- The leg lever of a weight bench swings on a fixed steel shaft. One of these sits in each end of the lever's hub.
- Datum: the hub's end face, on its axis.
- Shaft: 16 mm, plated, does not turn.
- Hub: steel, 56 mm long, 50 mm outside, bored 46.5 mm right through.
- Beyond each end of the hub stands a steel cheek. The two cheeks are 61.5 mm apart when tightened and must not rub on the hub.
- Load: about 1 kN across the shaft, shared by the two ends. Swing up to 76°, some thousands of times a year.
- No greasing; sweat and dust. It must stay in the hub when the shaft is drawn out.
- 4,000 a year.

Acetal runs dry on steel, and it stands the load. The bore's draft lets a new bush bear mainly on the 2 mm in its flange: 500 N on 16 x 2 mm is 16 MPa, against a yield of some 65 MPa. Wear then spreads the load: the draft is 0.18 mm in 20 mm, so 0.05 mm of wear brings about 7.5 mm into contact, at 4 MPa. Injection moulding suits the number and forms every feature at once.

The difficulty is the space to fill. From shaft to hub is about 15 mm, and a solid wall that thick would sink and warp in the mould. So I use two rings of roughly 2.5 mm, joined by a flange and eight ribs.

- The bore is 16.3 mm at the flange and opens slightly inward as draft.
- Three barbs on the outside measure 46.8 mm and crush by 0.3 mm in the hub's bore. They hold the bush without glue; slides in the mould form them.
- The flange is 2 mm thick and covers the hub's end. Two of them bring the hub to 60 mm, which leaves 1.5 mm of end play between the cheeks.

The part in FreeCAD (millimetres):

```python
"""Bush."""

import math

import FreeCAD as App
import Part
from FreeCAD import Vector

SQUARE = 50
BUSH_BORE, BUSH_LIP, BUSH_L, BUSH_WALL, BUSH_RIBS = 16.3, 2, 20, 2.5, 8
HUB_BORE, BARBS, BARB_PITCH, BARB_GRIP = 46.5, 3, 6, 0.3  # the hub is bored after welding, and the bushes' barbs crush in it


def turned(*points):
    """A half section of (radius, height), revolved about z."""
    outline = [Vector(r, 0, z) for r, z in points]
    face = Part.Face(Part.makePolygon(outline + outline[:1]))
    return face.revolve(Vector(0, 0, 0), Vector(0, 0, 1), 360)


def rectangle(x, length, width, z):
    """A rectangular wire centred on (x, 0) at height z."""
    a, b = length / 2, width / 2
    corners = [(x - a, -b), (x + a, -b), (x + a, b), (x - a, b), (x - a, -b)]
    return Part.makePolygon([Vector(px, py, z) for px, py in corners])


# Two rings on a flange, ribbed between
seat, tip, bore, w, draft = HUB_BORE / 2 - 0.3, (HUB_BORE + BARB_GRIP) / 2, BUSH_BORE / 2, BUSH_WALL, 0.3
barbs = [p for k in range(BARBS) for z in [-2 - k * BARB_PITCH] for p in ((seat, z), (tip, z), (tip, z - 1), (seat, z - 4))]
part = turned((bore, BUSH_LIP), (SQUARE / 2 - 0.1, BUSH_LIP), (SQUARE / 2, 0), (seat, 0), *barbs, (seat, -BUSH_L),
              (seat - w, -BUSH_L), (seat - w - draft, 0), (bore + w + draft, 0), (bore + w, -BUSH_L), (bore + 0.18, -BUSH_L), (bore, 0))

rib_l, rib_h = seat - bore - 2, BUSH_L - 1
narrowing = 2 * rib_h * math.tan(math.radians(0.6))
rib_x = (seat + bore) / 2
rib = Part.makeLoft(
    [rectangle(rib_x, rib_l, 2, 0), rectangle(rib_x, rib_l - narrowing, 2 - narrowing, -rib_h)],
    True,  # solid
    True,  # ruled
)
ribs = [rib.rotated(Vector(0, 0, 0), Vector(0, 0, 1), i * 360 / BUSH_RIBS) for i in range(BUSH_RIBS)]
part = part.multiFuse(ribs).removeSplitter()

result = part
Part.show(result)
```
